Inside an extruded box column, 54 mm wide in the bore, sit machined end blocks that are screwed hard against its rear wall. In front, a gap of nominally 1 mm remains, and it varies with the extrusion. This part fills the gap, so that two M5 screws, 30 mm apart on a level line, can clamp the front wall to the block without drawing it in. At the column's top the screw line lies 7 mm below the end, above which nothing may stand. Two go into each of six columns, which makes 240 a year.

The extruder's tolerance lands entirely in the front gap, so a flat packing piece costs less than machining the column's bore. It is laser-cut from 1 mm 304 sheet. If a tube runs wide or narrow, the same outline is cut from another gauge and picked at assembly.

The size follows from the screws. Two 5.5 mm holes at 15 mm from the middle pass the M5 screws and keep the shim in place. A width of 44 mm leaves about 4 mm of metal outside each hole and 5 mm to each side wall, so it slides in freely. The height is 14 mm, 7 mm on each side of the screw line. At the column's top it therefore ends nominally flush. The holes' play of 0.25 mm round the screws could let it stand that much too high, so there it is pushed down onto the screws before they are tightened. Being symmetrical, it cannot be fitted upside down. Corners of 2 mm radius keep it from catching on the way in.

CAD program (build123d, mm):

```python
"""Column shim."""

from build123d import *

UP = Vector(0, 0, 1)
SIDES = (-1, 1)
BASE = (Align.CENTER, Align.CENTER, Align.MIN)
CLEAR = {3: 3.4, 4: 4.5, 5: 5.5, 6: 6.6, 8: 9}
COLUMN_SHIM = (44, 14, 1)  # foot and top block lie on the column's rear wall; the shim in front is picked to suit the tube
COLUMN_SCREW_X = 15


def at(point, way=UP, x_dir=None):
    """A place whose z points along way."""
    return Plane(point, x_dir=x_dir, z_dir=way).location


def drill(d, way, spots, depth, lead=0):
    """Holes that run from the spots along way, with a lead-in chamfer."""
    with Locations(*(at(spot, way) for spot in spots)):
        Cylinder(d / 2, depth, align=BASE, mode=Mode.SUBTRACT)
        if lead:
            Cone(d / 2 + lead, d / 2, lead, align=BASE, mode=Mode.SUBTRACT)


width, height, t = COLUMN_SHIM
with BuildPart() as shim:
    with BuildSketch():
        RectangleRounded(width, height, 2)
    extrude(amount=t)
    drill(CLEAR[5], UP, [(s * COLUMN_SCREW_X, 0, 0) for s in SIDES], t)

result = shim.part
```
